In a reel's one-way stop, a pivoted dog must be pressed lightly against a ratchet. Design its spring. Datum: the dog's pivot axis and the bridge face, heights off the bridge.

- The pivot is a 4.2 mm post. The dog is 2 mm thick, on the bridge.
- Room over the dog: heights 2.0 to 4.5 mm, 9.8 mm across round the post, with space for a leg on the two sides named below.
- Fixed anchor: a 1 mm hole through the 3 mm bridge, 6.8 mm from the pivot.
- Moving anchor: the side of the dog's tail, also 6.8 mm from the pivot, 75° clockwise from the hole at rest.
- Torque 6 to 12 N mm throughout. The spring presses the tail away from the hole; the dog swings 12° against it, ten times for each turn of the crank.
- Greased, with salt water about. 20,000 a year.

The post is there already, so a torsion spring round it needs no seat of its own. It is wound from 0.5 mm 301 spring steel, which stands the salt only under its grease: left bare in sea water, it pits.

The coil has a mean diameter of 5.2 mm, 0.25 clear of the post all round. About 2.4 turns make it 1.8 high, inside the 2.5 available.

Counting the legs' bending as a quarter of a turn, the rate is 193,000 × 0.5⁴ / (64 × 5.2 × 2.67) = 13.6 N mm per radian. Fitted with 30° of wind, it gives about 7 N mm at rest and 10 with the dog fully swung. The program draws it so fitted. Free, it must have its ends 105° apart about the pivot, not 75°, and a coil of about 5.4 mm mean diameter; wound as drawn, it would not press the dog at rest. Bending stress with the dog fully swung is 32 × 10 / (π × 0.5³), about 810 MPa, moderate for this wire.

Two straight legs, 6.3 mm long, reach the anchors. Both ends turn down: one goes 2.5 mm into the bridge, the other hooks beside the dog's tail.

The part in CadQuery (millimetres):

```python
"""Dog spring, drawn as fitted, with 30° of wind. It sits on the dog's post, hooked in the bridge and behind the dog's tail, so the ratchet is tried before the bridge goes in.
Z = 0 is the middle of the wire where the coil starts, 2.5 above the bridge. Turned anticlockwise by dog_spring_turn, 67.6°, the part has its lower hook on +X, in the bridge's hole."""

from math import atan2, cos, degrees, radians, sin, sqrt
import cadquery as cq

dog_tail = 6.6
dog_tail_w = 3
dog_wire = 0.5
dog_coil = 2.6
dog_hooks = (-5, -3.5)


def polar(r, angle):
    return cq.Vector(r * cos(radians(angle)), r * sin(radians(angle)), 0)


dog_hook = cq.Vector((dog_tail_w + dog_wire) / 2, -dog_tail, 0)  # once turned into place: beside the dog's tail; the other hook lies as far along +X, in the bridge
dog_leg = sqrt(dog_hook.Length ** 2 - dog_coil ** 2)
dog_spring_turn = degrees(atan2(dog_leg, dog_coil))
dog_wrap = 1080 + degrees(atan2(dog_hook.y, dog_hook.x)) - 2 * dog_spring_turn


def coil_pitch(wire):
    return 1.07 * wire


wire = dog_wire
coil = dog_coil
wrap = dog_wrap
leg = dog_leg
hooks = dog_hooks

helix = cq.Wire.makeHelix(coil_pitch(wire), coil_pitch(wire) * wrap / 360, coil)
spring = (
    cq.Workplane(cq.Plane(origin=helix.startPoint(), normal=helix.tangentAt(0)))
    .circle(wire / 2)
    .sweep(helix, isFrenet=True)
)
for root, way, rise in zip((helix.startPoint(), helix.endPoint()), (cq.Vector(0, -1, 0), polar(1, wrap + 90)), hooks):
    path = (
        cq.Workplane(cq.Plane(origin=root, xDir=way, normal=way.cross(cq.Vector(0, 0, 1))))
        .moveTo(-0.2, 0)
        .lineTo(leg - wire, 0)
        .tangentArcPoint((leg, -wire), relative=False)
        .lineTo(leg, rise)
        .wire()
    )
    hook = (
        cq.Workplane(cq.Plane(origin=root - way * 0.2, normal=way))
        .circle(wire / 2 - 0.02)
        .sweep(path)
    )
    spring = spring.union(hook)

result = spring
```
